A bevel gear in a robot's wrist has to be held on the end of a hollow shaft. The shaft has an outside thread M34x1, which runs from 1 to 6 mm in front of the gear's hub face. The part bears on that face, at the bottom of a recess 45 mm across, so a tool can reach it only from the front. Another shaft, 22 across, passes through the middle.

At peak torque the teeth push the gear away from this part, against its shim, with about 400 N. We want about 5 kN of clamping, so that the gear never moves on its shim. It runs in grease at up to 1,500 rpm. Two per robot, 6,000 a year.

The recess rules out flats or slots on the rim, so the nut is tightened from its face. It is 44 across, 0.5 mm clear of the recess all round, and 6 high, flush with the shaft's end.

Four holes, 2.5 across and 3.5 deep, take a pin spanner. They lie on a 39 mm circle, in the middle of the wall between thread and rim, with about 1.25 mm of metal on either side. The 5 kN needs roughly 25 N m, or about 320 N a pin, which is light.

About five turns of the fine thread engage, far more than the force asks. It is turned and threaded from C45 tube, with the holes drilled in a jig. No hardening is needed, since the nut only clamps.

Left plain, the nut could work loose as the wrist reverses, and then the gear could move on its shim. So its thread and the shaft's are degreased and set with low-strength thread-locking compound. Undoing the nut then takes roughly 65 N m, or about 830 N a pin, which hardened 2.5 mm pins bear; a medium grade, at some 200 N m, could break them.

CAD program (CadQuery, mm):

```python
"""Ring nut. z = 0 is its front face, with the spanner holes; the face at z = 6 bears on the gear's hub."""

import math
import cadquery as cq

# The thread is degreased and set with low-strength thread-locking compound, so that a pin spanner can still undo it
NUT_THREAD, NUT_HIGH = (34, 1), 6
OUTSIDE = 44
EDGE = 0.3

# holes for the spanner
HOLE_D, HOLE_DEEP, HOLE_PCD, HOLE_COUNT = 2.5, 3.5, 39, 4
DRILL_TIP = 140

nut = (
    cq.Workplane("XY")
    .circle(OUTSIDE / 2)
    .circle(NUT_THREAD[0] / 2)
    .extrude(NUT_HIGH)
    .edges("%CIRCLE")
    .chamfer(EDGE)
)

tip = HOLE_D / 2 / math.tan(math.radians(DRILL_TIP / 2))
drill = (
    cq.Workplane("XZ")
    .polyline([(0, 0), (HOLE_D / 2, 0), (HOLE_D / 2, HOLE_DEEP), (0, HOLE_DEEP + tip)])
    .close()
    .revolve(360, (0, 0, 0), (0, 1, 0))
    .val()
)
holes = (
    cq.Workplane("XY")
    .polarArray(HOLE_PCD / 2, 0, 360, HOLE_COUNT)
    .eachpoint(lambda loc: drill.moved(loc))
)

result = nut.cut(holes)
```
